The motor of a small toy rover sits in a cradle under the deck. Two identical walls, one ahead of the motor and one behind, hang the cradle's floor from the deck; that makes 40,000 a year.

Deck and floor are both 3 mm thick, and the floor's top must lie 13 mm below the deck's underside. Each has a slot 8.2 × 3.1 mm for the wall, centred on the rover's middle line. The rear wall also backs a foam pad, 10 mm wide and 8 mm high, centred 7 mm below the deck, that pushes on the motor with about 3 N. If a hand leans on the motor, each wall is pulled with 10 N. A gear turns 12.9 mm to one side of the middle line. The child builds the cradle and may need to open it again.

The distance between deck and floor has to come from the piece itself, not from how tight the screws are. The wall is therefore 13 mm high between shoulders, and deck and floor are screwed home against them.

It is the same at both ends, so it cannot be fitted upside down. Each end has a tab 8 mm wide and 2.7 mm long. The tab stops short of the far face of its 3 mm plate, so a screw head clamps the plate. A 1.6 mm slit takes a 2.2 × 6 mm tapping screw and runs 3.5 mm into the wall, which leaves 6 mm of whole wood between the two slits.

The width of 14 mm backs the pad except at the ends of the slits, gives 3 mm shoulders beside each tab and stays well clear of the gear. Laser-cut 3 mm plywood suits the slots.

The model, in build123d:

```python
"""Motor hanger."""

from build123d import *

PLY = 3  # basswood plywood, one sheet for every wooden piece; the slots follow the thickness of each batch
TAB = 8  # width of the tab at each end
TAB_SHORT = 0.3  # a screwed tab ends within its slot, so that the head bears on the slotted plate
SCREW_L = 6
SLIT_W, SLIT_L = 1.6, SCREW_L + 0.5
TAB_LEAD = 0.4  # the corners of tabs are cut back as a lead-in
HANGER_W, HANGER_H = 14, 13
ABOVE = (Align.CENTER, Align.MIN)
BELOW = (Align.CENTER, Align.MAX)


def plain_tab(width, length=PLY):
    """A tab below y = 0."""
    with BuildSketch() as tab:
        Rectangle(width, length, align=BELOW)
        chamfer(tab.vertices().group_by(Axis.Y)[0], TAB_LEAD)
    return tab.sketch


def screwed_tab(width):
    """A tab, and the slit in it that the screw cuts into."""
    with BuildSketch() as slit:
        with Locations((0, -PLY)):
            Rectangle(SLIT_W, SLIT_L, align=ABOVE)
    return plain_tab(width, PLY - TAB_SHORT), slit.sketch


tab, slit = screwed_tab(TAB)
with BuildPart() as hanger:
    with BuildSketch():
        Rectangle(HANGER_W, HANGER_H, align=ABOVE)
        with Locations(Location((0, 0)), Location((0, HANGER_H), 180)):
            add(tab)
            add(slit, mode=Mode.SUBTRACT)
    extrude(amount=PLY)

result = hanger.part
```
